A carriage slides up and down a welded steel column, and at the back its bronze pads need two straight running faces, six pieces a year. The column's back is 620 mm wide, a 570 mm rear wall between the edges of two 25 mm side walls with the weld seams dressed flush, and true only to about 1 mm, and the finished box is too long for any mill we have, though it can be ground. From the column's centreline and foot, the pads run at 265 mm to each side. They are 50 mm wide with a 5 mm felt wiper all round, and over the full stroke pads and wipers sweep heights from 515 to 3,530 mm. The running plane lies 19.5 mm behind the wall, not counting any shims under the way; the carriage's spacers are shimmed to suit. Spring clamps press each pad on with up to 46 kN.

Pads of 160 × 50 mm would press at about 6 MPa, so plain S355 is strong enough. Straightness is the real task, and the wall can't give it.

Each way is therefore a separate strip of 20 mm flat bar, sawn to length. It is set true on the column with shims, stitch welded, and ground in place to 19.5 mm. S355 welds to the wall without special care, which a hardened strip would not.

The strip is 70 mm wide, so the wiper's 60 mm always lies on metal with 5 mm over at each edge. It runs from 400 to 3,700 mm, past the swept length at both ends. It has no holes: screw heads would break the face that the wipers clean.

CAD program (OpenSCAD, mm):

```openscad
// Rear way, drawn lying flat: x = 0 is its own middle, 265 mm from the column's centreline,
// y is the height from the column's foot, and z = 0 is the side toward the wall.

$fn = 96;

WAY_T = 19.5;
REAR_WAY_W = 70;
REAR_WAY_Z = [400, 3700];

module rear_way() {
    translate([-REAR_WAY_W / 2, REAR_WAY_Z[0], 0])
        cube([REAR_WAY_W, REAR_WAY_Z[1] - REAR_WAY_Z[0], WAY_T]);
}

rear_way();
```
